- Carries one side of a grab shell on the grab's body. Load about 1 MN across the pin; the shell swings 80°.
- Datum: outer face of the shell's outer boss; depths in mm.
- Shell bosses, bored 200: 0 to 90 and 312 to 402. The pin turns with these.
- Body bushes, bored 200: 91 to 191 and 211 to 311. The gap between them is the grease chamber.
- A locking plate 19.6 thick lies on the datum face. Its straight edge is 75.5 from the pin's axis, and it must stop the pin from turning and from walking out.
- Up to 100 is free outside the datum face. Grease comes from there, through an M16 × 1.5 nipple.
- Sea water, with sacrificial anodes connected.
- Four a year.

Half the load acts on each bush, about 0.1 m from the middle of the boss beside it. That is 50 kNm, or 64 MPa in a 199.6 mm pin. Strength is ample; the diameter serves the bushes, which see 1 MN / (2 × 100 × 200) = 25 MPa.

The anodes charge steel with hydrogen, and hard steel cracks from it. The pin is therefore 42CrMo4 left as tempered, at 30 HRC, and not hardened. It is turned from bar and ground.

It reaches 5 mm past the inner boss and 40 mm outside the datum face. There a slot 20 mm wide, cut to 75 mm from the axis, takes the locking plate. The flat stops rotation and the slot's sides stop end movement.

A 14.5 mm grease hole, the nipple's tapping size, runs 200 mm down the axis. A 10 mm hole slants from it to the surface at depth 201, in the gap between the bushes, so the axial drilling needn't go the whole 241 mm. Chamfers of 4 mm help the pin through four bores.

CAD program (CadQuery, mm):

```python
"""Hinge pin."""

import math
import cadquery as cq

MAIN_PIN = 200
PIN_PLAY = 0.4
END_PLAY = 1
PIN_NOSE, SLOT_W = 20, 20
BUSH_SEAT = 90
FLANGE_T = 10
MAIN_BOSS = (290, 90)
BODY_BOSS = (290, 200)
NIPPLE_M, NIPPLE_PITCH, GREASE_D, GREASE_DEEP = 16, 1.5, 10, 190  # DIN 3404 button-head nipple
BOWL_W = 3180
CHEEK_T = 25
BAND_T = 30


def tan(angle):
    return math.tan(math.radians(angle))


def keeper_edge(pin):
    """From a pin's axis to the floor of its slot."""
    return pin * 3 / 8


CHEEK_Y = BOWL_W / 2
SHELL_Y = CHEEK_Y + CHEEK_T + BAND_T
BODY_BOSS_Y = SHELL_Y - MAIN_BOSS[1] - END_PLAY - FLANGE_T - BODY_BOSS[1]
INNER_BOSS_Y = BODY_BOSS_Y - FLANGE_T - END_PLAY - MAIN_BOSS[1]
GREASE_AT = END_PLAY + FLANGE_T + BUSH_SEAT + GREASE_D  # past the outer boss's inner face: in the gap between the two bushes


def drill(d, depth, point, way):
    """A blind hole from the point against the way, which ends in the drill's point."""
    x_way = cq.Vector(1, 0, 0)
    plane = cq.Plane(origin=point, xDir=x_way, normal=x_way.cross(way))
    return (
        cq.Workplane(plane)
        .polyline([(0, 0), (d / 2, 0), (d / 2, -depth), (0, -depth - d / 2 / tan(59))])
        .close()
        .revolve(360, (0, 0), (0, 1))
    )


d = MAIN_PIN
grip = SHELL_Y - INNER_BOSS_Y
greased_at = MAIN_BOSS[1] + GREASE_AT

top, end = SLOT_W + PIN_NOSE, -grip - 5
piece = (
    cq.Workplane("XY", origin=(0, 0, end))
    .circle((d - PIN_PLAY) / 2)
    .extrude(top - end)
    .faces("<Z or >Z")
    .edges()
    .chamfer(4)
)
slot = cq.Workplane("XY", origin=(keeper_edge(d), 0, 0)).box(d, d, SLOT_W, centered=(False, True, False))
piece = piece.cut(slot)

# From a nipple in the end face, down the axis as far as a drill reaches, and on the slant out to the gap between the bushes.
fork, outlet = cq.Vector(0, 0, top - GREASE_DEEP), cq.Vector(0, d / 2, -greased_at)
way = (outlet - fork).normalized()
nipple = cq.Workplane("XY", origin=(0, 0, top)).circle(NIPPLE_M / 2).extrude(-15)
piece = (
    piece
    .cut(drill(NIPPLE_M - NIPPLE_PITCH, GREASE_DEEP + GREASE_D, cq.Vector(0, 0, top), cq.Vector(0, 0, 1)))
    .cut(nipple)
    .cut(drill(GREASE_D, (outlet - fork).Length + GREASE_D, outlet + way * GREASE_D, way))
)

result = piece
```
